This wheel is the second-last reduction of a hobby servo and turns together with a steel pinion.
- Drive: a steel pinion with 10 teeth, module 0.4, 20 degrees, shift +0.35, teeth thinned by 0.015, at 9.15 mm centres. Its teeth overlap the wheel at both faces. Ratio 3.5 : 1.
- Seat: the wheel's own pinion ends in a ring of stub teeth turned to Ø5.53 and 2.2 mm long, up to a shoulder. The wheel must not slip on it.
- Load: 0.30 N·m at stall for moments, a third of that held. Speed 205 rpm, both directions, greased.
- Play in this mesh shows at the horn: keep it near 0.03 mm.
- Quantity: 50,000 a year.

A ratio of 3.5 on 10 teeth makes 35, and module 0.4 gives 14.8 mm over the tips. The standard centres would be 9.0 mm; the given 9.15 just takes up the pinion's shift. So the wheel needs no shift, and its teeth are left at full thickness, because brass is the weaker side of the pair.

The force is 300/7.1 = 42 N. I use the whole 2.2 mm of the seat as face width, and estimate about 170 MPa at the roots at stall, against a yield near 310 MPa. Brass C360 therefore holds, and it is quick to turn, ream and hob.

The bore is 5.5 mm, 0.03 under the seat. The steel stubs press into it like a knurl, so no key or glue is needed. A 0.15 mm countersink at one face starts the press square. The rest is a plain disc: a hub would add metal and no strength.

The model, in CadQuery:

```python
"""Third wheel."""

import math
import cadquery as cq

PRESSURE_ANGLE = 20
WHEEL_3 = (0.4, 35, 0, 0)  # module, count, shift, thinning
BORE_BREAK = 0.15
WHEEL_3_FACE = 2.2
WHEEL_3_BORE = 5.5


def tip_d(teeth):
    module, count, shift, thinning = teeth
    return module * (count + 2 + 2 * shift)


def gear_outline(teeth):
    """Involute teeth, the first of them on +x."""
    module, count, shift, thinning = teeth
    angle, pitch_r, tip_r = math.radians(PRESSURE_ANGLE), module * count / 2, tip_d(teeth) / 2
    base_r, root_r = pitch_r * math.cos(angle), tip_r - 2.25 * module
    thickness = module * (math.pi / 2 + 2 * shift * math.tan(angle)) - thinning

    def half_angle(r):
        roll = math.acos(min(base_r / r, 1))
        return thickness / (2 * pitch_r) + math.tan(angle) - angle - math.tan(roll) + roll

    def spot(r, turn):
        return r * math.cos(turn), r * math.sin(turn)

    start_r, pitch = max(root_r, base_r + 0.1 * module), 2 * math.pi / count
    flank_r = start_r + 0.4 * (tip_r - start_r)
    outline = cq.Workplane("XY").moveTo(*spot(start_r, -half_angle(start_r)))
    for k in range(count):
        turn = k * pitch
        gap = [spot(root_r, turn + a) for a in (half_angle(start_r), pitch / 2, pitch - half_angle(start_r))]
        outline = (
            outline
            .threePointArc(spot(flank_r, turn - half_angle(flank_r)), spot(tip_r, turn - half_angle(tip_r)))
            .threePointArc(spot(tip_r, turn), spot(tip_r, turn + half_angle(tip_r)))
            .threePointArc(spot(flank_r, turn + half_angle(flank_r)), spot(start_r, turn + half_angle(start_r)))
        )
        if start_r > root_r:
            outline = outline.lineTo(*gap[0])
        outline = outline.threePointArc(gap[1], gap[2])
        if start_r > root_r:
            outline = outline.lineTo(*spot(start_r, turn + pitch - half_angle(start_r)))
    return outline.close()


teeth = WHEEL_3
face = WHEEL_3_FACE
bore = WHEEL_3_BORE

result = (
    gear_outline(teeth)
    .extrude(face)
    .faces(">Z")
    .workplane(origin=(0, 0, face))
    .cskHole(bore, bore + 2 * BORE_BREAK, 90)
)
```
